We need the top equipment floor of a spacecraft's inner frame. Take its centre as datum.

Six posts, 16 mm across flats, clamp it from above and below at 118 mm radius, at 0° and every 60°. M8 studs pass through, and each post enters by a spigot of 11.9 mm diameter and 2.5 mm length.

On top stand an electronics box, with M4 screws at x ±75, y 24 and 68, and four radios, with M4 screws at x ±18 and ±54, y −83 and −9. The screws come from above, and nobody can hold a nut below. Together this is 2.6 kg at 15 g in any direction, and the boxes lose their heat through the floor.

Later a shell is lowered over everything through a hexagonal opening 242 mm across flats, with its corners toward the posts. Cable bundles of up to 30 × 8 mm climb past the middle of each side and must stay inside that opening. One a year.

The load is 383 N, or 64 N a post, so weight and heat flow matter more than strength. I mill the deck from 8 mm aluminium 6061 plate in one set-up.

The outline is a hexagon 238 mm across flats, which leaves the shell 2 mm on each side. Each side has a notch, 36 mm wide and 10 mm deep, for the cables, and two 3 mm holes behind it to lace them to.

Pockets from below leave a 2 mm floor inside a 96 mm radius. The 8 mm ribs between them follow the screws: rows at y −83, −9 and 24 carry those that don't already fall in the solid rim. So every M4 has the full 8 mm of thread and needs no nut. Two more ribs at x ±36 tie the rows together.

The post holes are 12 mm right through. The spigots from both sides fill 5 of the 8 mm and never meet.

The part in FreeCAD (millimetres):

```python
"""Upper deck."""

import math
import FreeCAD as App
import Part
from FreeCAD import Vector

RIM_SIDES = (0, 60, 120, 180, 240, 300)
PLATE = 238
PLATE_RADIUS = 14
DECK_T = 8
POCKET_RADIUS = 5.5
UPPER_POCKETS = dict(radius=96, xs=(-36, 36), ys=(-83, -9, 24), rib=8, floor=2)
POST_CIRCLE = 118
SPIGOT_D = 12
CABLE_NOTCH, NOTCH_MOUTH = (36, 10), 3  # keeps the harness inside the opening that the shell is lowered by
LACING_HOLE, LACING_LINE, LACING_SPAN = 3, 104, 16
UNIT_SCREWS = (75, 22)
UNIT_Y = 46
RADIO_X = (54, 18, -18, -54)
RADIO_FEET = 37


def turned(point, angle):
    a = math.radians(angle)
    return (point[0] * math.cos(a) - point[1] * math.sin(a), point[0] * math.sin(a) + point[1] * math.cos(a))


def four(x, y):
    return [(-x, -y), (x, -y), (x, y), (-x, y)]


POSTS = [turned((POST_CIRCLE, 0), a) for a in RIM_SIDES]
LACING = [turned((s * LACING_SPAN / 2, LACING_LINE), a) for a in RIM_SIDES for s in (-1, 1)]
UNIT_FIXINGS = [(x, UNIT_Y + y) for x, y in four(*UNIT_SCREWS)]
RADIO_FIXINGS = [(x, -UNIT_Y + s * RADIO_FEET) for x in RADIO_X for s in (-1, 1)]
UPPER_DECK_FIXINGS = UNIT_FIXINGS + RADIO_FIXINGS


def upright_edges(shape):
    return [e for e in shape.Edges if e.BoundBox.ZLength > 1]


def hexagon(across, radius, height):
    corner = across / 2 / math.cos(math.radians(30))
    points = [Vector(*turned((corner, 0), a), 0) for a in RIM_SIDES]
    prism = Part.Face(Part.makePolygon(points + points[:1])).extrude(Vector(0, 0, height))
    return prism.makeFillet(radius, upright_edges(prism))


def pockets(radius, xs, ys, rib, floor):
    """The lightening pockets under a plate: a round field, crossed by the ribs that carry the equipment's screws."""
    depth = DECK_T - floor
    # the cylinder's seam is turned to -y, clear of the pockets
    field = Part.makeCylinder(radius, depth).rotated(Vector(0, 0, 0), Vector(0, 0, 1), -90)
    ribs = [Part.makeBox(rib, 2 * radius + 2, depth, Vector(x - rib / 2, -radius - 1, 0)) for x in xs]
    ribs += [Part.makeBox(2 * radius + 2, rib, depth, Vector(-radius - 1, y - rib / 2, 0)) for y in ys]
    cells = [s for s in field.cut(ribs).removeSplitter().Solids
             if min(s.BoundBox.XLength, s.BoundBox.YLength) > 4 * POCKET_RADIUS]
    return [s.makeFillet(POCKET_RADIUS, upright_edges(s)) for s in cells]


def deck_plate():
    plate = hexagon(PLATE, PLATE_RADIUS, DECK_T)
    width, depth = CABLE_NOTCH
    notch = Part.makeBox(2 * depth, width, DECK_T, Vector(PLATE / 2 - depth, -width / 2, 0))
    notch = notch.makeFillet(POCKET_RADIUS, upright_edges(notch))
    plate = plate.cut([notch.rotated(Vector(0, 0, 0), Vector(0, 0, 1), 30 + a) for a in RIM_SIDES])
    mouth = math.hypot(PLATE / 2, width / 2)
    edges = [e for e in upright_edges(plate)
             if abs(math.hypot(e.CenterOfMass.x, e.CenterOfMass.y) - mouth) < 0.1]
    return plate.makeFillet(NOTCH_MOUTH, edges)


field = UPPER_POCKETS
fixings = UPPER_DECK_FIXINGS

part = deck_plate().cut(pockets(**field))
holes = []
for points, d in ((POSTS, SPIGOT_D), (fixings, 4), (LACING, LACING_HOLE)):
    holes += [Part.makeCylinder(d / 2, DECK_T + 2, Vector(x, y, -1)) for x, y in points]

result = part.cut(holes).removeSplitter()
Part.show(result)
```
